Please design the seal that keeps oil at 1,000 bar ahead of a small piston. From the piston's end face, a 4.5 mm stem runs 3.15 mm to a 5.4 mm button. There is a 0.5 mm radius where the stem meets the face. The seal has to go on over the button and stay there.

The cylinder is 8 H6 and honed; the piston's play in it is 0.010 to 0.025 on diameter. The seal enters through a 60 degree cone from an 8.8 mm bore. It slides 10 mm each way at every tool change, in hydraulic oil at 15 to 30 °C, and doesn't rotate. It must also seal at the start of the stroke, before pressure has built up. We need 2,000 a year.

A U-cup suits this duty, because the oil itself spreads its lips. I cut a groove 1.2 deep into the pressure end, 0.7 wide at its mouth, so that pressure pushes one lip onto the cylinder and the other onto the stem.

Before there is pressure, the fit has to seal. The outer lip is 8.5 mm free, 0.25 a side over the bore, and still passes the 8.8 mm entry. The 4.2 mm bore grips the stem by 0.15 a side. At 3 mm long the seal has 0.15 mm of end play.

Polyurethane is tough enough not to creep into the piston's small gap, and it stretches the 29 % needed to pass the button. The heel is 7.9 across, and a 0.5 chamfer inside it clears the radius on the stem.

It is compression moulded. The mould parts at the lips' end face, and the outer lip's small undercut strips out of the cavity.

CAD program (build123d, mm):

```python
"""Piston seal."""

from build123d import *

EDGE = 0.5
SEAL_L, SEAL_BORE_D, HEEL_D, LIP_D, LIP_FROM, LIP_TO = 3, 4.2, 7.9, 8.5, 1.2, 2.4  # free size
CUP_D, CUP_W, CUP_FLOOR_W, CUP_L = 6.2, 0.7, 0.4, 1.2  # the groove that lets the oil spread its lips


def section(*corners):
    """Half section of a round piece, from (diameter, z) corners."""
    return Polygon(*[(d / 2, z) for d, z in corners], align=None)


def corner(sketch, d, z):
    return sketch.vertices().sort_by_distance((d / 2, z, 0))[0]


CUP = [(CUP_D - CUP_W, -SEAL_L), (CUP_D - CUP_FLOOR_W, CUP_L - SEAL_L), (CUP_D + CUP_FLOOR_W, CUP_L - SEAL_L), (CUP_D + CUP_W, -SEAL_L)]

with BuildPart() as seal:
    with BuildSketch(Plane.XZ) as outline:
        section((SEAL_BORE_D, 0), (SEAL_BORE_D, -SEAL_L), *CUP, (HEEL_D, -SEAL_L), (LIP_D, -LIP_TO), (LIP_D, -LIP_FROM), (HEEL_D, 0))
        chamfer(corner(outline, SEAL_BORE_D, 0), EDGE)
    revolve(axis=Axis.Z)

result = seal.part
```
